- The cap on the cold end of an air heater has a fixed half and a loose half, which together grip the heater's two supply wires. This is the loose half.
- Datum: the cap's axis, and the heater tube's top as height 0; y to the rear.
- The cap is 39 mm across. Its rear half is cut away from height 16 to its top at 25, over a round terminal room of 28 mm.
- The fixed half's flat face is at y = -0.3. It has half-round grooves for the wires, 3.6 mm in diameter, with their axes at x = ±7.5, y = 0, and an M3 thread, 10.5 mm deep, at x = 0, height 20.5.
- The heater swings 38° at every seam and tugs at the wires, which carry 220 V.
- Warm; the part must insulate.
- It is undone to change the heating element. 300 a year.

The clamp completes the cap's outline: half of a 39 mm disc, 9 mm thick, with the top edge rounded to 4 mm. It also covers the rear of the terminal room.

Phenolic laminate insulates and doesn't soften in the warmth, so the grip on the wires lasts. A disc is turned from rod and drilled for the wires and the screw. It is then milled away up to 0.3 mm behind the axis. With the fixed half this leaves a gap of 0.6 mm, so the screw squeezes the wires before the halves meet.

The screw sits midway between the wires and loads both alike. Its head lies in a 6 mm counterbore whose floor is 7 mm behind the axis. This leaves 6.7 mm of material under the head and, with an M3 × 16 screw, nearly 9 mm of thread in use. Between the screw's hole and each wire there are 4 mm.

The model, in build123d:

```python
"""Cord clamp."""

import math
from build123d import *

X, Y, Z = Vector(1, 0, 0), Vector(0, 1, 0), Vector(0, 0, 1)
CUT = Mode.SUBTRACT


def facing(at, way, turn=0):
    """A place whose z points along way, turned about it."""
    way = Vector(way)
    across = Y if abs(way.X) > 0.9 else X
    return Location(Plane(at, x_dir=across - way * way.dot(across), z_dir=way)) * Rot(0, 0, turn)


HEATER_LEADS = (-7.5, 7.5)  # live, neutral
CAP_D = 39
CAP_H = 25
CAP_ROOM = (28, 16)
GRIP_D, GRIP_GAP, GRIP_SEAT, GRIP_Z = 3.6, 0.6, 7, (CAP_ROOM[1] + CAP_H) / 2  # the rear half of the cap's top clamps both wires


def span(size):
    return size if isinstance(size, tuple) else (-size / 2, size / 2)


def block(x, y, z, mode=Mode.ADD):
    """A box; each size is (from, to), or a width about zero."""
    spans = [span(size) for size in (x, y, z)]
    with Locations(tuple((a + b) / 2 for a, b in spans)):
        Box(*(abs(b - a) for a, b in spans), mode=mode)


def rods(d, places, way, length, mode=Mode.ADD):
    with Locations(*(facing(at, way) for at in places)):
        Cylinder(d / 2, length, align=(Align.CENTER, Align.CENTER, Align.MIN), mode=mode)


def holes(d, places, way, depth):
    rods(d, places, way, depth, CUT)


def outline(*points):
    """A face through corners (u, v) or (u, v, radius)."""
    corners, path = [Vector(p[0], p[1]) for p in points], []
    for k, (corner, point) in enumerate(zip(corners, points)):
        if len(point) < 3 or not point[2]:
            path.append([corner])
            continue
        back, on = (corners[k - 1] - corner).normalized(), (corners[(k + 1) % len(corners)] - corner).normalized()
        half = math.acos(back.dot(on)) / 2
        leg = point[2] / math.tan(half)
        path.append([corner + back * leg, corner + (back + on).normalized() * point[2] * (1 / math.sin(half) - 1), corner + on * leg])
    edges = []
    for here, there in zip(path, path[1:] + path[:1]):
        if len(here) == 3:
            edges.append(Edge.make_three_point_arc(*here))
        if (there[0] - here[-1]).length > 1e-6:
            edges.append(Edge.make_line(here[-1], there[0]))
    return Face(Wire(edges))


def turned(*points, at=Location(), mode=Mode.ADD):
    """Revolves corners (radius, z) about z."""
    revolve(outline(*points).moved(at * Location(Plane.XZ)), Axis.Z.located(at), mode=mode)


def cord_clamp_blank():
    turned((0, CAP_ROOM[1]), (CAP_D / 2, CAP_ROOM[1]), (CAP_D / 2, CAP_H, 4), (0, CAP_H))


outside, foot = CAP_D / 2, CAP_ROOM[1]
with BuildPart() as piece:
    cord_clamp_blank()
    holes(GRIP_D, [(x, 0, foot) for x in HEATER_LEADS], Z, CAP_H - foot)
    block(CAP_D, (-outside, GRIP_GAP / 2), (foot, CAP_H), CUT)
    holes(3.4, [(0, 0, GRIP_Z)], Y, outside)
    holes(6, [(0, GRIP_SEAT, GRIP_Z)], Y, outside)

result = piece.part
```
